A robot's cased electrical units sit on this plate. It is lowered into their cabinet through a 476 × 436 mm opening, and the units are fitted afterwards. Two a year.

From the plate's middle (x, y):
- Cabinet posts, M5, which leave 6.5 mm under the plate: (±205, ±170).
- Units, M4, screwed from above through 3 mm ears: (−146 and −76, −173 and −99); (−21, −168 and −104); (−169, −68 and 148); y = 137: −113, 23, 41, 177; y = 46: −119, −31, −15, 91, 110, 178; y = −42: 38, 112, 130, 204; y = −136: 10, 192.
- Circuit board, M3, held 6 mm above the plate's top by 12 mm standoffs that start flush with its underside: (−118 and 22, −79 and −5).

The units weigh about 5 kg and the cabinet sheds 110 W. The robot jolts over clods. Nothing under the plate can be reached once it is in.

With only 6.5 mm below and no access, nuts are out, so the plate itself must hold the threads. At 6 mm thick it lets M4 × 8 screws grip over 5 mm, one and a quarter diameters, and it stays stiff between its four posts. Aluminium 5052 also spreads heat from the drivers.

The outline is 434 × 364 mm. That covers every fixing, the nearest about 9 mm from an edge, and passes the opening with 21 mm to spare at each end and 36 mm at each side.

The laser cuts the outline. The holes are drilled in a jig afterwards and the 24 unit holes tapped, since a thread wants a clean drilled core. Four 4.2 mm holes take pressed M3 standoffs for the board, and 5.5 mm holes clear the post screws.

The model, in build123d:

```python
"""Mounting plate."""

from functools import cache
from build123d import *

Z = Vector(0, 0, 1)
BOTH = (-1, 1)
CLEAR = {3: 3.4, 4: 4.5, 5: 5.5, 6: 6.6, 8: 9, 10: 11, 12: 13}  # clearance holes, ISO 273
STANDOFF_HOLE = {3: 4.2, 5: 7.1}
SHEET = 3
CABINET_AT = Vector(220, 0, 600)
PLATE, PLATE_T, PLATE_X, PLATE_Z, PLATE_POSTS = (434, 364), 6, 221, 608, (410, 340)
BOARD_AT = Vector(173, -42, PLATE_Z + 12)
BOARD_HOLES = (140, 74)
UNITS = {  # length, width, height, rows of terminals (a stud's thread, or 0 for a socket), places (x, y, turn)
    "Contactor": (62, 50, 56, [(8, 8), (0, 0)], [(75, -136, 90), (145, -136, 90)]),
    "Precharge relay": (52, 36, 30, [(0,) * 3], [(200, -136, 90)]),
    "Fuse block": (204, 76, 30, [(8, 8, 8, 6, 6, 6, 0, 0, 0), (8, 8, 6, 6, 6, 0, 0)], [(52, 40, 90)]),  # the plus row and the minus row
    "Wheel driver": (124, 86, 35, [(6, 6, 0, 0, 0, 0, 0)], [(176, 137, 0), (330, 137, 0)]),
    "Servo driver": (76, 56, 35, [(0,) * 4], [(146, 46, 0)]),
    "Cutter driver": (94, 56, 35, [(6, 6, 0, 0, 0)], [(259, 46, 0)]),
    "Logic converter": (56, 50, 25, [(0,) * 2], [(365, 46, 0)]),
    "Satellite receiver": (62, 50, 25, [(0,) * 4], [(296, -42, 0)]),
    "Router": (62, 56, 25, [(0,) * 4], [(388, -42, 0)]),
    "Computer": (170, 84, 55, [(0,) * 9], [(322, -136, 0)]),
}
UNIT_EAR = 12


def grid(dx, dy, z=0):
    return [Vector(i * dx / 2, j * dy / 2, z) for i in BOTH for j in BOTH]


def block(x, y, z, r=0, along=Axis.Z, mode=Mode.ADD):
    """A box between the limits x, y and z, with its edges along one axis rounded."""
    box = Solid.make_box(x[1] - x[0], y[1] - y[0], z[1] - z[0], Plane((x[0], y[0], z[0])))
    add(box.fillet(r, box.edges().filter_by(along)) if r else box, mode=mode)


def span(size, middle=0):
    return middle - size / 2, middle + size / 2


def pins(points, way, d, length, mode=Mode.ADD):
    add([Solid.make_cylinder(d / 2, length, Plane(p, z_dir=way)) for p in points], mode=mode)


def holes(points, way, d, depth):
    pins(points, way, d, depth, Mode.SUBTRACT)


PLATE_STANDOFFS = [p + Vector(PLATE_X, 0, CABINET_AT.Z) for p in grid(*PLATE_POSTS)]


def unit_places(name):
    return [Location((x, y, PLATE_Z + PLATE_T), turn) for x, y, turn in UNITS[name][4]]


def unit_ears(name):
    return [Vector(s * (UNITS[name][0] + UNIT_EAR) / 2, 0, SHEET) for s in BOTH]


UNIT_SCREWS = [(place * Pos(ear)).position for name in UNITS for place in unit_places(name) for ear in unit_ears(name)]
BOARD_POSTS = [p + Vector(BOARD_AT.X, BOARD_AT.Y, PLATE_Z) for p in grid(*BOARD_HOLES)]


@cache
def make_mounting_plate():
    with BuildPart() as part:
        block(span(PLATE[0]), span(PLATE[1]), (0, PLATE_T), 6)
        for points, d in ((PLATE_STANDOFFS, CLEAR[5]), (UNIT_SCREWS, 4), (BOARD_POSTS, STANDOFF_HOLE[3])):
            holes([(p.X - PLATE_X, p.Y, 0) for p in points], Z, d, PLATE_T)
    return part.part


result = make_mounting_plate()
```
